The far end of a satellite's antenna boom is an open metal tube, 40 mm outside and 35.2 mm in bore. Close it so that no dirt or loose wire gets in.

With the tube's end as datum, the nearest thing inside is a dipole tube that crosses the bore; its surface begins 8 mm in. It carries radio currents, so nothing may touch it. Nothing should stick out of the end either, since the boom folds close to other parts.

The boom goes from air to vacuum during ascent. Its dipoles are glued into its wall, but its root opens through a hollow elbow and mast to an 8 mm hole at the mast's foot, in which a 3.5 mm spring wire lies. Apart from its own weight at 20 g the part carries nothing. It is fitted once. Ten a year, two on each satellite.

PA6 is the safe choice next to the dipole: if the plug ever shifted, it would not short it. Turned and parted from bar, ten a year need no tool.

It is a disc of 35 mm diameter, which leaves 0.1 mm all round for glue in the 35.2 mm bore. At 6 mm long and flush with the tube's end, it stays 2 mm clear of the dipole. A small chamfer on the inner edge leads it in.

The plug is solid. A 3 mm hole through the middle would vent the boom, but dirt and any thinner wire could pass it, and the dipole lies right behind. Nor is it needed, as the boom breathes through the mast's foot, where 40 mm² stay free against such a hole's 7. Even if the air were trapped, it would push on the plug with nearly 100 N, which is under 0.2 MPa on the glue.

At a mass of about 6.5 grams the plug pulls with 1.3 N at 20 g, which is nothing for 600 mm² of glue.

The model, in CadQuery:

```python
"""Boom cap."""

import cadquery as cq

BOND = 0.1
BOOM_D = 40
BOOM_WALL = 2.4
TUBE_CAP_L = 6
EDGE = 0.5

r = BOOM_D / 2 - BOOM_WALL - BOND

result = cq.Workplane("XY").circle(r).extrude(TUBE_CAP_L).faces(">Z").edges().chamfer(EDGE)
```
